Process gas leaves the cabinet of a tube furnace through its side wall and rises outside to a tee at the furnace tube; this pipe makes that link. Take as datum the point where the axes of its two fittings cross: the tee's mouth faces down, 264 mm above it, the union's mouth faces it from 339 mm to the right, and both are twin-ferrule fittings that take 8 mm pipe 12 mm deep. The cabinet wall stands 286 mm to the right, with a grommet of 9 mm bore through which the pipe is pushed from outside; it carries up to 1 l/min of nitrogen, argon or forming gas at 0.2 bar gauge, is pumped down to 0.1 mbar, stays near room temperature, and is needed 60 times a year.

Two ports at right angles, with axes that cross, need only one bend. I put it outside the cabinet, so that a straight leg passes through the grommet.

The pipe is 316, 8 x 1 mm, sawn, bent and passivated. Its 6 mm bore carries 1 l/min at 16.7 cm³/s / 0.283 cm² = 0.59 m/s. Under vacuum the wall sees only 0.1 × 4 / 1 = 0.4 MPa.

From the crossing point the legs run 276 mm up and 351 mm across, which takes each end to the bottom of its 12 mm socket. The bend has a centre-line radius of 20 mm. It stretches the outer wall by 4 / 20 = 20%, which annealed 316 bears. Both ends stay straight and round far beyond the ferrules, which could not seal on a curve.

CAD program (build123d, mm):

```python
"""Feed pipe."""

from build123d import *

CAB_H = 525
CAB_Z = 110
CAB_TOP = CAB_Z + CAB_H
SHELL_H = 220
SPACER_H = 10
SHELL_Z = CAB_TOP + SPACER_H
AXIS_Z = SHELL_Z + SHELL_H
SOCKET = 12
PIPE_D = 8
PIPE_WALL = 1
PIPE_BEND = 20
PIPE_Z = 572
TEE_X = -861
TEE_BRANCH = 29
UNION_X, UNION_HALF = -500, 22
FEED_PATH = [(0, 0, AXIS_Z - TEE_BRANCH + SOCKET - PIPE_Z), (0, 0, 0), (UNION_X - UNION_HALF + SOCKET - TEE_X, 0, 0)]
points = FEED_PATH
bend = PIPE_BEND
d = PIPE_D
wall = PIPE_WALL

with BuildPart() as piece:
    with BuildLine() as path:
        FilletPolyline(*points, radius=bend)
    with BuildSketch(Plane(points[0], z_dir=Vector(points[1]) - Vector(points[0]))):
        Circle(d / 2)
        if wall:
            Circle(d / 2 - wall, mode=Mode.SUBTRACT)
    sweep(path=path.wire())

result = piece.part
```
